Six power transistors of about 5 W each and a thermostat are screwed in a row to a heat sink, and need a soft layer under them that passes heat. The cases are electrically insulated already. From the sink's edge, the row of M3 screws lies at 15 mm, seven of them at 20 mm pitch; each case is 10 mm wide and covers 2.4 to 18.3 mm, and the first cooling fin begins at 20.8 mm. Screws of the sink itself stand 75 mm either side of the row's middle. The sink may reach 70 °C, in damp air. 500 sets a year.

One strip under all seven cases is quicker to lay than seven small pads, and it keeps the thermostat on the same footing as the transistors it guards.

I cut it by laser from silicone sheet filled for 3 W/m K, 0.5 mm thick. A case covers about 150 mm² net of its hole, so 5 W costs 5 x 0.0005 / (3 x 0.00015) = 5.6 K. A thicker sheet would add to that in proportion. Since the cases insulate themselves, the pad has only to fill the gaps between two hard faces.

The strip is 134 x 20 mm. It starts at the sink's edge and stops 0.8 mm short of the first fin, and it reaches 2 mm past the end cases, clear of the sink's own screws. Seven 3.4 mm holes let the M3 screws through and locate the strip while the cases are fitted.

CAD program (CadQuery, mm):

```python
"""Thermal pad. The sink's edge lies at y = SINK_Y0, the middle of the row of screws at x = 0; z = 0 is the face on the sink."""

import cadquery as cq

CLEAR = {3: 3.4, 4: 4.5, 5: 5.5, 6: 6.6}  # clearance holes
DISCS = 6
SINK_Y0 = -49
PAD_T = 0.5
PAD_L = 134
PAD_W = 20
CHANNEL_PITCH = 20
SEAT_Y = -34
SINK_SEATS = [((k - DISCS / 2) * CHANNEL_PITCH, SEAT_Y) for k in range(DISCS + 1)]

pad = (
    cq.Workplane("XY")
    .center(0, SINK_Y0 + PAD_W / 2)
    .rect(PAD_L, PAD_W)
    .extrude(PAD_T)
    .cut(cq.Workplane("XY").pushPoints(SINK_SEATS).circle(CLEAR[3] / 2).extrude(PAD_T))
)

result = pad
```
